The slim mast of a delivery robot has a formed plastic cover in front, and this part closes it behind. Two 25.4 mm square aluminium bars, 38 mm each side of the centre line, carry the head; the part lies flat on their rear faces. Measured from the floor, the base's top reaches 271 mm and the head begins at 833 mm. The cover's rear edge, which the part should follow, is 98 mm from the centre line at the foot, 82 at 476 mm, 72 at 600 mm, 87 at 770 mm and 95 at 832 mm. It also steadies a 230 g camera centred 542 mm up, and the cover's top at 800 mm. 60 a year.

The bars take the head's load, so this is a closing plate that only has to stay flat and hold a camera. Aluminium sheet of 2.66 mm does that without a fold, and a flat blank lets the laser follow the curved waist at no extra cost.

It runs from 273 to 832 mm, leaving 2 mm over the base and 1 mm under the head. The sides are chains of arcs through the cover's own widths, so the two edges run together from foot to head.

Four 4.5 mm holes, at 340 and 760 mm on the bars' centre lines, take M4 screws. On the middle line are three 3.9 mm holes: at 448 and 636 mm, 94 mm below and above the camera's centre, and at 800 mm for the cover's top. The plate is powder coated in the cover's colour.

CAD program (FreeCAD, mm):

```python
"""Mast back, drawn lying on its rear face: x runs across from the centre line, and y is the height over the floor."""

import FreeCAD as App
import Part
from FreeCAD import Vector

BACK_T = 2.66
CLEAR = {3: 3.4, 4: 4.5, 5: 5.5, 6: 6.6, 8: 9, 10: 11, 12: 13}  # ISO 273 clearance holes
MAST_ROWS = [(192, 99), (290, 98), (396, 93), (476, 82), (540, 74), (600, 72), (690, 77), (770, 87), (832, 95)]
MAST_Z1 = MAST_ROWS[-1][0]
MAST_BACK_Z = 273
WINDOW_Z = 542
SPINE_X = 38
MAST_BACK_SCREWS = (340, 760)
MAST_BLOCK_Z, CRADLE_SCREWS = 800, (WINDOW_Z - 94, WINDOW_Z + 94)  # heights
SIDES = (-1, 1)


def bore(d, z0, z1, at=((0, 0),)):
    return [Part.makeCylinder(d / 2, z1 - z0, Vector(x, y, z0)) for x, y in at]


def mast_half(z):
    """Half the mast's width at its back edge: a smooth curve through the rows, straight beyond them."""
    rates = [(b[1] - a[1]) / (b[0] - a[0]) for a, b in zip(MAST_ROWS, MAST_ROWS[1:])]
    slopes = [0, *(2 * p * q / (p + q) if p * q > 0 else 0 for p, q in zip(rates, rates[1:])), rates[-1]]
    for (z0, a), (z1, b), p, q in zip(MAST_ROWS, MAST_ROWS[1:], slopes, slopes[1:]):
        if z <= z1:
            t, h = max(z - z0, 0) / (z1 - z0), z1 - z0
            return (1 + 2 * t) * (1 - t) ** 2 * a + t * (1 - t) ** 2 * h * p + t * t * (3 - 2 * t) * b + t * t * (t - 1) * h * q
    return MAST_ROWS[-1][1] + slopes[-1] * (z - MAST_Z1)


heights = [MAST_BACK_Z + (MAST_Z1 - MAST_BACK_Z) * k / 16 for k in range(17)]
edges = []
for s in SIDES:  # down the left side and across the foot, then up the right side and across the top
    points = [Vector(s * mast_half(z), z, 0) for z in heights[::s]]
    for k in range(0, 16, 2):
        edges.append(Part.Arc(*points[k:k + 3]).toShape())
    end = points[-1]
    edges.append(Part.LineSegment(end, Vector(-end.x, end.y, 0)).toShape())
back = Part.Face(Part.Wire(edges)).extrude(Vector(0, 0, BACK_T))

holes = bore(CLEAR[4], 0, BACK_T, [(s * SPINE_X, z) for s in SIDES for z in MAST_BACK_SCREWS])
holes += bore(3.9, 0, BACK_T, [(0, z) for z in (MAST_BLOCK_Z, *CRADLE_SCREWS)])

result = back.cut(holes)
Part.show(result)
```
